A rotary table's crank carries a 96 mm dial with 240 lines, each one minute of table angle. A fixed collar beside it must let the operator read to 15 seconds or better.

- It mounts on a 35.96 mm spigot, on the dial's own axis.
- Between the neighbouring grip ring and the dial's face there are 11.65 mm.
- Its gap to the dial must be adjustable to about 0.15 mm, so that lines can be compared without parallax.
- It must not creep once set.
- The machine's surface lies 48.4 mm below the axis at the closest.
- Coolant and oily hands.

One minute is 1.5 degrees on the dial. The collar has 13 lines, 2.75 degrees apart. Each space is 0.25 degrees short of two dial divisions, a sixth of a minute, so the scale reads to 10 seconds.

The collar is 96 mm in diameter, so its lines run straight on into the dial's, and it still clears the machine by 0.4 mm. The lines are V-cut 0.15 mm wide. The reading edge has only a 0.2 mm chamfer, which keeps their ends close to the dial.

At 11 mm long it can slide, is set with a feeler, and is then held by an M6 set screw. The wall is 30 mm deep, so only the inner 18.5 mm is threaded; a 6.6 mm hole leads the screw in. It is turned from free-cutting steel, engraved and chromed.

The part in OpenSCAD (millimetres):

```openscad
// Vernier collar.

$fn = 96;

CLEARANCE = 6.6;  // M6
EDGE = 0.5;
MINUTE_LINE = 0.15;
SPIGOT_D = 36;
RING_D = 73;
VERNIER_AT = 213;
DIAL_AT = 224;
DIAL_D = 96;
DIAL_EDGE = 0.2;
VERNIER_TICKS = [for (k = [-6:6]) [1.5 * 11 / 6 * k, k % 6 == 0 ? 4.5 : 3]];

// Half a turned ring's section, with its outer corners chamfered.
module ring_section(bore, d, h, lower = EDGE, upper = EDGE) {
    polygon([
        [bore / 2, 0],
        [d / 2 - lower, 0],
        [d / 2, lower],
        [d / 2, h - upper],
        [d / 2 - upper, h],
        [bore / 2, h]
    ]);
}

// A hole from a point along +y.
module drill(d, depth, at) {
    translate(at)
        rotate([-90, 0, 0])
            cylinder(d = d, h = depth);
}

// A scale's lines for a rim, cut with a 60 degree point, down from its edge at z.
module engrave(d, z, ticks, width) {
    depth = width * cos(30);
    for (tick = ticks)
        rotate([0, 0, tick[0]])
            translate([0, 0, z - tick[1]])
                linear_extrude(height = tick[1])
                    polygon([
                        [d / 2 - depth, 0],
                        [d / 2 + depth, -width],
                        [d / 2 + depth, width]
                    ]);
}

h = DIAL_AT - VERNIER_AT;

difference() {
    rotate_extrude($fn = 360)
        ring_section(SPIGOT_D, DIAL_D, h, upper = DIAL_EDGE);
    drill(6, DIAL_D, [0, 0, h / 2]);
    drill(CLEARANCE, DIAL_D, [0, RING_D / 2, h / 2]);
    engrave(DIAL_D, h, VERNIER_TICKS, MINUTE_LINE);
}
```
